Two bars, 550 mm apart, carry an outdoor transformer of 950 kg. This is one of them. Heights are from the ground, lengths from the bar's middle.

- The tank's flat steel floor, about 250 mm wide, rests on the middle of the bar at a height of 52 mm.
- At ±275 mm an M16 bolt fixes the bar to a foundation, or holds a roller from below.
- A roller has a top plate of 60 × 80 mm, a 6 mm peg 30 mm from its bolt, and a 130 mm wheel with its axle 87 mm below the plate's upper face. It must fit lengthwise and crosswise, and the unit should stand low on it.
- A towing hook needs a hold 90 mm to each side of the middle.
- On uneven ground two opposite corners may carry everything: 950 × 9.81 / 2 = 4.7 kN each.
- Length at most 850 mm.
- 3,000 a year.

The bar has to carry a tank on top and take a roller from below, so I use a rolled channel, 120 × 52 mm, with its web up. The S235 welds to the tank's floor. It is sawn to 670 mm, then milled and drilled.

The wheel rises 25 mm into the channel, which keeps the unit low. Set across the bar, it clears the flanges by only 2 mm, and the 3 mm rounds on their toes provide half of that. Four 8 mm holes round each 18 mm bolt hole take the peg in either direction. The ends run 60 mm past the bolts, so the roller's plate bears on its whole length.

The towing slots, 30 × 16 mm, go through both flanges and make the weakest section, about 5,000 mm³. With a lever of 192 mm from the bolt, 4,700 × 192 / 5,000 gives about 180 MPa, below the yield of 235 MPa even without help from the tank's floor.

The model, in FreeCAD:

```python
"""Base channel."""

import FreeCAD as App
import Part
from FreeCAD import Vector

CLEAR = {6: 6.6, 8: 9, 10: 11, 12: 13.5, 16: 18, 20: 21}
GAUGE = 550
CHANNEL_W, CHANNEL_H, CHANNEL_L = 120, 52, 670
CHANNEL_T, CHANNEL_FLANGE_T, CHANNEL_ROOT_R, CHANNEL_TOE_R = 5, 7.5, 7, 3
PEG_CIRCLE_R = 30
PEG_HOLE_D = 8
TOW_SLOT_L, TOW_SLOT_W, TOW_SLOT_Y, TOW_SLOT_Z = 30, 16, 90, 14
SIDES = (-1, 1)


def mirrored(half):
    """The corners of an outline that is the same on both sides of u = 0."""
    return [*half, *[(-u, v) for u, v in reversed(half)]]


def round_inside(shape, z, radius):
    """Round the long edges at height z on the inner faces of both flanges."""
    edges = [
        e for e in shape.Edges
        if abs(e.Length - CHANNEL_L) < 1e-4
        and abs(abs(e.CenterOfMass.x) - inner) < 1e-4
        and abs(e.CenterOfMass.z - z) < 1e-4
    ]
    return shape.makeFillet(radius, edges)


def slot(y, z):
    """A cutter for a slot lengthwise in both flanges."""
    r = TOW_SLOT_W / 2
    h = TOW_SLOT_L / 2 - r
    x = -CHANNEL_W
    a, b = Vector(x, y - h, z - r), Vector(x, y + h, z - r)
    c, d = Vector(x, y + h, z + r), Vector(x, y - h, z + r)
    outline = Part.Wire([
        Part.LineSegment(a, b).toShape(),
        Part.Arc(b, Vector(x, y + h + r, z), c).toShape(),
        Part.LineSegment(c, d).toShape(),
        Part.Arc(d, Vector(x, y - h - r, z), a).toShape(),
    ])
    return Part.Face(outline).extrude(Vector(2 * CHANNEL_W, 0, 0))


outer, inner = CHANNEL_W / 2, CHANNEL_W / 2 - CHANNEL_FLANGE_T
half = [(outer, CHANNEL_H), (outer, 0), (inner, 0), (inner, CHANNEL_H - CHANNEL_T)]
points = [Vector(u, -CHANNEL_L / 2, v) for u, v in mirrored(half)]
piece = Part.Face(Part.makePolygon(points + points[:1])).extrude(Vector(0, CHANNEL_L, 0))
piece = round_inside(piece, 0, CHANNEL_TOE_R)
piece = round_inside(piece, CHANNEL_H - CHANNEL_T, CHANNEL_ROOT_R)

cutters = []
for s in SIDES:
    # a roller's bolt, and four holes for its peg, which sets it lengthwise or crosswise
    centre = Vector(0, s * GAUGE / 2, 0)
    cutters.append(Part.makeCylinder(CLEAR[16] / 2, CHANNEL_H + 1, centre))
    for u, v in ((1, 0), (0, 1), (-1, 0), (0, -1)):
        peg = centre + Vector(u * PEG_CIRCLE_R, v * PEG_CIRCLE_R, 0)
        cutters.append(Part.makeCylinder(PEG_HOLE_D / 2, CHANNEL_H + 1, peg))
    cutters.append(slot(s * TOW_SLOT_Y, TOW_SLOT_Z))

result = piece.cut(cutters).removeSplitter()
Part.show(result)
```
